- Job: the swinging end of a robot wrist. It bends ±120° about y and carries the tool's reducer and a gear train. Datum: bend axis y crosses forearm axis x.
- Bend reducer: case Ø400, seated at y = 222, 24 M12 on radius 216.
- Tool reducer: case Ø340, seated at x = 290, 32 M10 on radius 183.
- Two bearing sleeves along y, at x = 0 and 180: Ø79.97, flanges Ø110 × 7 on 1 mm shims, outer ends at y = −174. The first also runs in the neck's bearing and sets the bend axis.
- Three gears Ø96 at x = 0, 90 and 180, from y = −176 to −204, in oil; the middle one on a pin Ø25.016. A cover closes them at y = −206.
- Fixed neck: 96 above and below x, with a head Ø244 and, from y = 47 to 80, a disc Ø370, whose screws' heads reach y = 34. Soft pads at x = −225, 103 above and below x, stop the fork about 1° past each end of the bend.
- In the nose, in oil: two mitre gears Ø78, one on the second sleeve's shaft and one on the tool reducer's input.
- A Ø12 dowel clocks each reducer. An M12 gauge at x = −120, z = −75 finds the bend's zero over a notch in the neck at y = −125.
- Load: 1,250 kg at x = 420; 26 kNm peak about y.
- 150 a year.

The housing has to reach round the neck, hold a bearing line on each side and keep oil in. That is a forked hollow body, so I cast it in ductile iron with cores and mill it from three sides.

The fork is cut back to 99 mm from the neck's axis at a closing angle of 58°, just beyond the 60° that a 120° bend leaves. Round the head it is cut to Ø250, 3 mm clear.

Two supports on one axis would fight. The sleeve bores are Ø80.00, close on the sleeves, while the bend reducer's bore is Ø400.2. The sleeve centres the housing first; then the reducer's screws are tightened.

An oval wall 22 mm thick surrounds the gears. The pin's bore is Ø24.968, so the pin holds by 0.048 mm of interference. The gear room and the nose each have an M14 oil plug. Two Ø9 clamping holes through the gear room's floor hold the casting for milling. They come out beside the neck, so an expander plug 9 × 10 then shuts each one, or the oil would run out.

The part in build123d (millimetres):

```python
"""Swing housing. A5 is the bend axis, A6 the tool's axis."""

import functools
import math
from collections import namedtuple
from build123d import *

FRONT, REAR, FAR, NEAR, UP, DOWN = (1, 0, 0), (-1, 0, 0), (0, 1, 0), (0, -1, 0), (0, 0, 1), (0, 0, -1)
STOCK = 3  # on the faces of a casting that are machined
LEAD = 1  # lead-in chamfer
SHRINK = {25: 0.016, 38: 0.03, 45: 0.03, 50: 0.03, 60: 0.03, 85: 0.044, 170: 0.06}  # a shrink fit's bore under its nominal size
BOND = 0.03  # the play of a seat that is bonded with retaining compound
PLAY = 0.06  # a small pilot or running shaft under its hole
SUPPORT_PLAY = 0.2  # round the A5 case: the bend axis has two bearings, which line up before the screws are tightened
CLAMP_HOLE = 9  # holes by which castings are screwed to the machine's table
PITCH = {4: 0.7, 6: 1, 8: 1.25, 10: 1.5, 12: 1.75, 16: 2, 20: 2.5}
DOWEL = (12, 24)
GAUGE_EAR, GAUGE_GAP = 14, 3  # the feeler of a gauge cartridge stands over its notch when the axis is at zero
A5_GAUGE_R = 141
A5_GAUGE_ANGLE = 212
HEAD_R = 122
A5_DISC_R = 185
NECK_CLEAR, NECK_SWEEP = 99, 58  # the swing housing keeps this far from the neck's axis when it has closed on it to this angle
SWING_R, SWING_Y, A5_SCREW_R = 232, (86, 222), 216
CHEEK_Y = (-206, -128)
CHEEK_R = (100, 80)
CHEEK_FLOOR = -174
NOSE_R, NOSE_X, A6_SCREW_R = 195, 290, 183
SLEEVE_D, SLEEVE_Y, SLEEVE_FLANGE, SLEEVE_SCREW_R = 80, (64, 174), (110, 7), 47.5
SHIM_THICK = 1  # under each sleeve's flange; its thickness is picked to set the small mitre gears' backlash
MODULE = 3
BACKLASH = 0.06
Gear = namedtuple("Gear", "teeth width bore backlash", defaults=(BACKLASH,))
SPUR_GEAR = Gear(30, 28, 25)
TRAIN_STEP = MODULE * SPUR_GEAR.teeth
SHAFT_D = 25
Reducer = namedtuple("Reducer", "body flange_r flange front_r front back output_r bore input_d input_bore input_z seat rear_input ratio")  # seat: from the input's end to its shoulder
A5_REDUCER = Reducer(200, SWING_R, (-175, -142), 200, -8, -175, 182, 0, 50, 0, (-168.9, 16), 40, False, 87)
A6_REDUCER = Reducer(170, NOSE_R, (-95, -50), 172, -6, -135, 170, 0, 25, 0, (-174, -70), 33, True, 161)


def cos(degrees):
    return math.cos(math.radians(degrees))


def sin(degrees):
    return math.sin(math.radians(degrees))


def about_x(x, r, angle, z=0):
    return Vector(x, r * cos(angle), z + r * sin(angle))


def about_y(y, r, angle):
    return Vector(r * cos(angle), y, r * sin(angle))


def spaced(count, first=0.0):
    return [first + 360 * k / count for k in range(count)]


def stand(at, up, x=None):
    """A place whose z is up."""
    return Plane(origin=at, x_dir=x, z_dir=up).location


def outline(corners, plane=Plane.XY):
    """A closed wire through corners (u, v); with a third number, the corner is rounded from that far along both sides, with a negative one bevelled."""
    points, ends, edges = [Vector(c[0], c[1]) for c in corners], [], []
    for k, (p, c) in enumerate(zip(points, corners)):
        before, after = points[k - 1] - p, points[(k + 1) % len(points)] - p
        leg = min(abs(c[2]), 0.49 * before.length, 0.49 * after.length) if len(c) > 2 else 0
        ends.append((p + before.normalized() * leg, p + after.normalized() * leg, leg))
    for k, (start, end, leg) in enumerate(ends):
        if leg:
            edges.append(Edge.make_tangent_arc(start, points[k] - start, end) if corners[k][2] > 0 else Edge.make_line(start, end))
        edges.append(Edge.make_line(end, ends[(k + 1) % len(ends)][0]))
    return plane.location * Wire(edges)


def spun(corners, at=(0, 0, 0), up=UP, x=None):
    """A solid of revolution from corners (r, z)."""
    return stand(at, up, x) * Solid.revolve(Face(outline(corners, Plane.XZ)), 360, Axis.Z)


def ring(r0, r1, z0, z1, at=(0, 0, 0), up=UP):
    return spun([(r0, z0), (r1, z0), (r1, z1), (r0, z1)], at, up)


def boss(r, high, at, up, edge=4, draft=0):
    return spun([(0, 0), (r + draft, 0), (r, high, edge), (0, high)] if edge else [(0, 0), (r + draft, 0), (r, high), (0, high)], at, up)


def box(x0, x1, y0, y1, z0, z1, edge=0):
    solid = Solid.make_box(x1 - x0, y1 - y0, z1 - z0, Plane((x0, y0, z0)))
    return solid.fillet(edge, solid.edges()) if edge else solid


def slab(corners, y0, y1, edge=0):
    """Corners (x, z), from y0 to y1, with rounded rims."""
    solid = Solid.extrude(Face(outline(corners, Plane.XZ.offset(-y0))), Vector(0, y1 - y0, 0))
    return solid.fillet(edge, [e for e in solid.edges() if e.bounding_box().size.Y < 0.1]) if edge else solid


def oblong(u0, u1, v0, v1, corner):
    return [(u0, v0, corner), (u1, v0, corner), (u1, v1, corner), (u0, v1, corner)]


def racetrack(span, r):
    with BuildSketch() as track:
        SlotCenterToCenter(span, 2 * r)
    return track.sketch.face()


def smooth(rows, count):
    """Rows at even steps, on curves that pass through the given ones and never overshoot them."""
    steps = [math.hypot(b[0] - a[0], max(abs(v - u) for u, v in zip(a[1:], b[1:]))) for a, b in zip(rows, rows[1:])]
    rates = [[(v - u) / h for u, v in zip(a, b)] for a, b, h in zip(rows, rows[1:], steps)]
    slopes = [rates[0], *([2 * p * q / (p + q) if p * q > 0 else 0 for p, q in zip(a, b)] for a, b in zip(rates, rates[1:])), rates[-1]]
    out = []
    for i in range(count):
        s, k = i * sum(steps) / (count - 1), 0
        while k < len(steps) - 1 and s > steps[k]:
            s, k = s - steps[k], k + 1
        t, h = s / steps[k], steps[k]
        out.append([(1 + 2 * t) * (1 - t) ** 2 * a + t * (1 - t) ** 2 * h * p + t * t * (3 - 2 * t) * b + t * t * (t - 1) * h * q for a, b, p, q in zip(rows[k], rows[k + 1], slopes[k], slopes[k + 1])])
    return out


def lofted(section, rows, count, ruled=False):
    return Solid.make_loft([section(*row) for row in smooth(rows, count)], ruled)


def across_x(x, y0, y1, half, corner, z=0):
    return outline(oblong(y0, y1, z - half, z + half, corner), Plane.YZ.offset(x))


Bore = namedtuple("Bore", "at way d depth thread threaded pitch sink", defaults=(0, 0, 0, 0))


def drilled(at, way, d, depth, sink=0):
    return Bore(Vector(at), Vector(way), d, depth, sink=sink)


def tapped(at, way, thread, depth, pitch=0):
    pitch = pitch or PITCH[thread]
    return Bore(Vector(at), Vector(way), round(thread - pitch + 0.01, 1), math.ceil(depth + 2.5 * pitch), thread, depth, pitch)


def dowelled(at, way):
    """A reamed hole that holds half of a dowel."""
    return drilled(at, way, DOWEL[0], DOWEL[1] / 2)


@functools.cache
def hole_shape(d, depth, thread, threaded, sink):
    mouth = [(thread / 2, 0), (thread / 2, threaded), (d / 2, threaded)] if thread else [(sink / 2, 0), (d / 2, (sink - d) / 2)] if sink else [(d / 2, 0)]
    return spun([(0, 0), *mouth, (d / 2, depth), (0, depth + 0.3 * d)])


def holes(bores):
    return [stand(b.at, b.way) * hole_shape(b.d, b.depth, b.thread, b.threaded, b.sink) for b in bores]


Seat = namedtuple("Seat", "name at up r0 r1 high wall mouth", defaults=("", 0))
Facing = namedtuple("Facing", "name corner opposite up high")
Slot = namedtuple("Slot", "name start end up r high")


def face(name, at, up, r0, r1, high=STOCK):
    return Seat(name, Vector(at), Vector(up), r0, r1, high)


def bore(name, at, up, r, depth, r0=None):
    """A bore from its mouth at "at", with a lead-in; it is cut from r0 outward."""
    return Seat(name, Vector(at) - Vector(up) * depth, Vector(up), r - STOCK - 1 if r0 is None else r0, r, depth, "outer", depth)


def seats(cuts):
    solids = []
    for c in cuts:
        if isinstance(c, Facing):
            a, b = Vector(c.corner), Vector(c.opposite) + Vector(c.up) * (c.high + 1)
            solids.append(box(*(v for pair in zip(a, b) for v in sorted(pair))))
            continue
        if isinstance(c, Slot):
            solids.append(stand((c.start + c.end) / 2, c.up, c.end - c.start) * Solid.extrude(racetrack((c.end - c.start).length, c.r), Vector(0, 0, c.high + 1)))
            continue
        top = c.high + 1
        outer = [(c.r1, c.mouth - LEAD), (c.r1 + LEAD + 1, c.mouth + 1)] if c.wall == "outer" and c.mouth else [(c.r1, top)]
        inner = [(c.r0 - LEAD - 1, c.mouth + 1), (c.r0, c.mouth - LEAD)] if c.wall == "inner" and c.mouth else [(c.r0, top)]
        solids.append(spun([(c.r0, 0), (c.r1, 0), *outer, *inner], c.at, c.up))
    return solids


Gauge = namedtuple("Gauge", "at up toward root r gap", defaults=(GAUGE_GAP,))


def gauge_ear(g):
    return stand(g.at, g.up, g.toward) * Solid.extrude(Face(outline([(g.root, -34), (g.r + 18, -18, 16), (g.r + 18, 18, 16), (g.root, 34)])), Vector(0, 0, GAUGE_EAR))


def gauge_hole(g):
    return tapped(Vector(g.at) + Vector(g.toward) * g.r + Vector(g.up) * GAUGE_EAR, -Vector(g.up), 12, GAUGE_EAR + 4)


A5_GAUGE = Gauge((0, CHEEK_Y[1], 0), NEAR, about_y(0, 1, A5_GAUGE_ANGLE), 85, A5_GAUGE_R)
CHEEK_LEAN = math.degrees(math.acos((CHEEK_R[0] - CHEEK_R[1]) / (2 * TRAIN_STEP)))


def cheek_face(inset, y):
    """The oval round the spur train."""
    with BuildSketch(Plane.XZ.offset(-y)) as oval:
        (r0, r1), span, lean = [r - inset for r in CHEEK_R], 2 * TRAIN_STEP, CHEEK_LEAN
        with BuildLine():
            ThreePointArc((r0 * cos(lean), r0 * sin(lean)), (-r0, 0), (r0 * cos(lean), -r0 * sin(lean)))
            ThreePointArc((span + r1 * cos(lean), -r1 * sin(lean)), (span + r1, 0), (span + r1 * cos(lean), r1 * sin(lean)))
            for side in (1, -1):
                Line((r0 * cos(lean), side * r0 * sin(lean)), (span + r1 * cos(lean), side * r1 * sin(lean)))
        make_face()
    return oval.sketch.face()


COVER_SCREWS = [(x, side * z) for x, z in ((-80, 34), (-42, 76), (28, 84), (98, 76), (168, 68), (236, 37)) for side in (1, -1)]
NOSE_CONE = [(88, 168), (NOSE_R, 246)]  # r, x
SLEEVE_OUTSIDE = SLEEVE_D - BOND  # it slides into the A5 support bearing, whose inner ring nothing backs, and is bonded there
SLEEVE_SEAT = -SLEEVE_Y[1] + SLEEVE_FLANGE[1] + SHIM_THICK
SLEEVE_SCREW_ANGLES = spaced(4, 45)


@functools.cache
def swing_outer():
    y0, y1 = SWING_Y
    with BuildPart() as swing:
        add(spun([(0, NOSE_CONE[0][1]), (*NOSE_CONE[0], 20), (*NOSE_CONE[1], 40), (NOSE_R, NOSE_X + STOCK), (0, NOSE_X + STOCK)], (0, 0, 0), FRONT, FAR))
        add(lofted(across_x, [(70, -203, -131, 84, 14), (140, -201, -90, 86, 26), (195, -196, -10, 128, 70), (250, -184, 90, 172, 130)], 8))
        add(boss(55, 150, (2 * TRAIN_STEP, -150, 0), FAR, 20))
        add(Solid.extrude(cheek_face(0, CHEEK_Y[0] - STOCK), Vector(0, CHEEK_Y[1] - CHEEK_Y[0] + STOCK + 1, 0)))
        add(spun([(0, y0), (SWING_R, y0, 7), (SWING_R, y1 + STOCK), (0, y1 + STOCK)], (0, 0, 0), FAR, REAR))
        add(slab([(95, -207), (275, -122, 12), (275, 122, 12), (95, 207)], y0 + 1, 150, 6))
        add([boss(15, 66, (240, -176, -25), DOWN, 3), gauge_ear(A5_GAUGE)])
        nose, spread = NECK_CLEAR / sin(NECK_SWEEP), about_y(0, 400, NECK_SWEEP)
        add(slab([(-300, -spread.Z), (nose + spread.X, -spread.Z), (nose, 0), (nose + spread.X, spread.Z), (-300, spread.Z)], CHEEK_Y[1], y0), mode=Mode.SUBTRACT)
        add([ring(0, HEAD_R + 3, CHEEK_Y[1], y0, (0, 0, 0), FAR), ring(0, A5_DISC_R + 5, 30, y0, (0, 0, 0), FAR)], mode=Mode.SUBTRACT)
    return swing.part


@functools.cache
def swing_room():
    x, r = 2 * TRAIN_STEP, A6_REDUCER.body - STOCK
    with BuildPart() as room:
        add(spun([(0, 205), (95, 205, 15), (r, 246, 8), (r, NOSE_X + 40), (0, NOSE_X + 40)], (0, 0, 0), FRONT, FAR))
        add([ring(0, SWING_R - 12, 70, 260, (0, 0, 0), FAR), ring(0, SLEEVE_D / 2 + 12, -220, -70, (x, 0, 0), FAR)], mode=Mode.SUBTRACT)
        add([ring(0, SLEEVE_D / 2 - STOCK, -200, -60, (x, 0, 0), FAR), spun([(0, -70), (44, -70), (44, -16, 8), (0, -16)], (x, 0, 0), FAR)])
        add([ring(0, 44, 203, 240, (0, 0, 0), FRONT), *[spun([(0, 178), (21, 178, 16), (21, 244), (0, 244)], (0, y, z), FRONT) for y, z in ((-134, -78), (-134, 78))]])
        add(Solid.extrude(cheek_face(22, CHEEK_FLOOR), Vector(0, -70, 0)))
        add([ring(0, SLEEVE_D / 2 - STOCK, -200, CHEEK_Y[1] + 30, (0, 0, 0), FAR), ring(0, A5_REDUCER.body - STOCK, 60, 260, (0, 0, 0), FAR)])
    return room.part


A5_SCREW_ANGLES, A6_SCREW_ANGLES = spaced(24, 7.5), spaced(32, 180 / 32)
SWING_CUTS = [face("A5 face", (0, SWING_Y[1], 0), FAR, A5_REDUCER.body - STOCK - 1, SWING_R + 2),
              bore("A5 reducer bore", (0, SWING_Y[1], 0), FAR, A5_REDUCER.body + SUPPORT_PLAY / 2, SWING_Y[1] - SWING_Y[0] + 1, A5_REDUCER.body - STOCK - 1),
              Facing("cover face", (-CHEEK_R[0] - 2, CHEEK_Y[0], -CHEEK_R[0] - 2), (2 * TRAIN_STEP + CHEEK_R[1] + 2, CHEEK_Y[0], CHEEK_R[0] + 2), NEAR, STOCK),
              bore("idler pin bore", (TRAIN_STEP, CHEEK_FLOOR, 0), NEAR, (SHAFT_D - 2 * SHRINK[SHAFT_D]) / 2, 36, 0),
              *[Seat("sleeve flange seat", Vector(x, SLEEVE_SEAT, 0), Vector(NEAR), 35, SLEEVE_FLANGE[0] / 2 + 0.5, SLEEVE_SEAT - CHEEK_FLOOR, "outer") for x in (0, 2 * TRAIN_STEP)],
              *[bore("sleeve bore", (x, SLEEVE_SEAT, 0), NEAR, (SLEEVE_OUTSIDE + PLAY / 2) / 2, depth) for x, depth in ((0, 40), (2 * TRAIN_STEP, 97))],
              face("A6 face", (NOSE_X, 0, 0), FRONT, A6_REDUCER.body - STOCK - 1, NOSE_R + 2),
              bore("A6 reducer bore", (NOSE_X, 0, 0), FRONT, A6_REDUCER.body, 42, 149)]
SWING_CLAMPS = [drilled((105, CHEEK_FLOOR, z), FAR, CLAMP_HOLE, 50) for z in (-46, 46)]


def nose_plug(angle):
    (r0, x0), (r1, x1) = NOSE_CONE
    return tapped(about_x((x0 + x1) / 2, (r0 + r1) / 2, angle), about_x(r1 - r0, x0 - x1, angle).normalized(), 14, 26, 1.5)


SWING_PLUGS = [tapped(about_y(-190, CHEEK_R[0], CHEEK_LEAN) + about_y(0, 50, CHEEK_LEAN - 90), -about_y(0, 1, CHEEK_LEAN), 14, 26, 1.5), nose_plug(75)]
SWING_HOLES = [*[tapped(about_y(SWING_Y[1], A5_SCREW_R, a), NEAR, 12, 26) for a in A5_SCREW_ANGLES],
               *[tapped(about_x(NOSE_X, A6_SCREW_R, a), REAR, 10, 18) for a in A6_SCREW_ANGLES],
               *[tapped((x, CHEEK_Y[0], z), FAR, 6, 15) for x, z in COVER_SCREWS],
               *[tapped(Vector(x, 0, 0) + about_y(SLEEVE_SEAT, SLEEVE_SCREW_R, a), FAR, 6, 14) for x in (0, 2 * TRAIN_STEP) for a in SLEEVE_SCREW_ANGLES], *SWING_PLUGS, gauge_hole(A5_GAUGE)]
SWING_DOWELS = [dowelled((A5_SCREW_R, SWING_Y[1], 0), NEAR), dowelled((NOSE_X, A6_SCREW_R, 0), REAR)]
outer = swing_outer()
room = swing_room()
cuts = SWING_CUTS
bores = SWING_CLAMPS + SWING_HOLES + SWING_DOWELS

with BuildPart() as casting:
    add(outer)
    add(room, mode=Mode.SUBTRACT)
    add(seats(cuts) + holes(bores), mode=Mode.SUBTRACT)

result = casting.part
```
